A turntable sits in a square pit in a hospital floor. Its round cover, 1390 mm in diameter, turns with its top 4 mm above the floor. The corners between cover and pit are open, and people and trolleys cross them.

Design the piece that closes one corner; four close the pit. With the turntable's axis as origin, the pit's edges are at 710 in x and y. A steel leg, 50 x 50, stands in the corner with its centre at 560, 560 and its top level with the floor. Expect a trolley wheel with 1 kN anywhere. The cover must never rub, and nobody should trip. The floor is washed daily. 600 pieces a year.

The piece is flat, 4 mm thick, so that lying on the floor it ends flush with the turning cover. Mild steel can be welded to the leg and is painted against wash water.

In plan it is a quarter of a square, 745 on a side, with a round cut-out of radius 698. That leaves 3 mm to the cover all the way round. Its outer edges lie 35 on the solid floor. Where two quarters meet, the strip is 47 wide.

From the leg's side at 585 to the pit's edge at 710 the span is 125. A wheel of 1 kN in the middle, spread over about 100 of width, gives 31 N m and 117 MPa, half of the yield strength. The free edge along the cut-out, between leg and floor, is weaker; a wheel there is still to be tested. The outline is cut from plate in one go; there are no holes.

CAD program (FreeCAD, mm):

```python
"""Floor surround."""

import math

import FreeCAD as App
import Part
from FreeCAD import Vector

FLOOR_TOP = 4
FLOOR_DISC = 1390
FLOOR_SQUARE = 1490

side = FLOOR_SQUARE / 2
radius = (FLOOR_DISC + 6) / 2
diagonal = radius * math.sqrt(0.5)

outline = Part.makePolygon([
    Vector(radius, 0, 0),
    Vector(side, 0, 0),
    Vector(side, side, 0),
    Vector(0, side, 0),
    Vector(0, radius, 0),
])
arc = Part.Arc(
    Vector(0, radius, 0),
    Vector(diagonal, diagonal, 0),
    Vector(radius, 0, 0),
).toShape()

profile = Part.Face(Part.Wire(outline.Edges + [arc]))
result = profile.extrude(Vector(0, 0, FLOOR_TOP))
Part.show(result)
```
